- Carries the air cylinder that pushes boxes off a conveyor, on the conveyor beam's rear side.
- Datum: the centre line of the beam's T-slot (8 mm, M5 nuts), where the cylinder's axis crosses it in plan. The beam's side is flat to 21 mm above and below.
- The cylinder stands on two supports, each with an M4 screw, 68 and 183 mm out from the beam. Their seats are 23.5 mm above the datum.
- Cylinder axis: 42 mm above the datum. It pushes towards the beam with up to 94 N, so the reaction pulls away from it.
- Someone may lean on the cylinder's rear end, 217 mm out, with 100 N.
- A neighbouring bracket begins 24 mm to the left of the axis.
- Dry classroom, 30 a year.

An angle does this in one piece: an upright leg on the beam and a flat leg under the cylinder. It is laser-cut from 6 mm 5052 sheet and bent to an inside radius of 9 mm. At 42 mm wide it clears the left neighbour by 3 mm.

The leaning hand sets the thickness. It gives 100 x 217 = 21,700 N mm at the screws, where two 5.5 mm holes leave 31 mm of width. The cylinder's reaction tips the shelf the same way, and adds 94 x 42 = 3,950 N mm. The stress is 25,650 / (31 x 6² / 6) = 138 MPa, which this alloy bears in its H32 temper, where it yields at about 190 MPa.

The upright leg runs 20 mm below its screws. The leaning hand and the reaction, 62 mm higher up, tip the shelf about that lower edge, so the two screws share (21,700 + 94 x 62) / 20 = 1,376 N. A 9 mm heel would raise this to 2,944 N.

The holes in the upright leg end 5.75 mm from the bend, less than the sheet's thickness. They are drilled after bending, so that they stay round.

The model, in FreeCAD:

```python
"""Transfer shelf."""

import math
import FreeCAD as App
import Part
from FreeCAD import Vector

Y = Vector(0, 1, 0)
Z = Vector(0, 0, 1)
CLEAR = {3: 3.4, 4: 4.5, 5: 5.5, 6: 6.6, 8: 9}
GLAND_IN = 14
SMALL = dict(bore=10, seat=10.7, mouth=12.8, rod=6, thread=12, flats=14, flange=3, pitch=20, piston=17, stud=4, stud_l=7, end=3, drilling=2.5)
BUMPER_T = 1
PISTON_IN = GLAND_IN + BUMPER_T
TWIN_W = 42
TWIN_MOUNT = 31
TRANSFER_STROKE = 130
BELT_Y = 721
BELT_TOP = 952
BELT_T = 1.5
ROLLER_D = 46
ROLLER_Z = BELT_TOP - BELT_T - ROLLER_D / 2
CONVEYOR = 45
SHELF_TOP = 951
SHELF_SCREW = 10
TRANSFER_Y = 780.5
TRANSFER_SHELF_T = 6
TRANSFER_SHELF_R = 9


def hole(d, points, way, depth):
    """Holes from the points."""
    return [Part.makeCylinder(d / 2, depth, Vector(*point), way) for point in points]


def folded(reach, face, t, heel, r, x0, x1):
    """An angle from x0 to x1, bent to the inside radius r, whose upright leg lies on y = 0 and ends heel past its screws, and whose flat leg has its outer face at that level."""
    bend_y, bend_z = r + t, face - r - t

    def at(y, z):
        return Vector(x0, y, z)

    def bend(radius):
        k = radius * math.sqrt(0.5)
        return Part.Arc(at(bend_y - radius, bend_z), at(bend_y - k, bend_z + k), at(bend_y, bend_z + radius)).toShape()

    outside = [at(0, bend_z), at(bend_y, face)]
    inside = [at(bend_y, face - t), at(t, bend_z)]
    wire = Part.Wire([
        Part.makeLine(at(0, -heel), outside[0]),
        bend(r + t),
        Part.makeLine(outside[1], at(reach, face)),
        Part.makeLine(at(reach, face), at(reach, face - t)),
        Part.makeLine(at(reach, face - t), inside[0]),
        bend(r),
        Part.makeLine(inside[1], at(t, -heel)),
        Part.makeLine(at(t, -heel), at(0, -heel)),
    ])
    return Part.Face(wire).extrude(Vector(x1 - x0, 0, 0))


def twin_length(stroke):
    return stroke + 2 * PISTON_IN + SMALL["piston"]


def sides(half):
    return (-half, half)


SHELF_LEVEL = SHELF_TOP - ROLLER_Z
TRANSFER_HOLES = [TRANSFER_Y - BELT_Y - CONVEYOR / 2 + y for y in (TWIN_MOUNT, twin_length(TRANSFER_STROKE) - TWIN_MOUNT)]
holes = [(0, y) for y in TRANSFER_HOLES]
d = CLEAR[4]
t = TRANSFER_SHELF_T
r = TRANSFER_SHELF_R
wide = TWIN_W

shelf = folded(TRANSFER_HOLES[1] + 10, SHELF_LEVEL, t, 20, r, *sides(wide / 2))
cuts = hole(CLEAR[5], [(x, 0, 0) for x in sides(SHELF_SCREW)], Y, t)
cuts += hole(d, [(x, y, SHELF_LEVEL - t) for x, y in holes], Z, t)
shelf = shelf.cut(cuts)

result = shelf
Part.show(result)
```
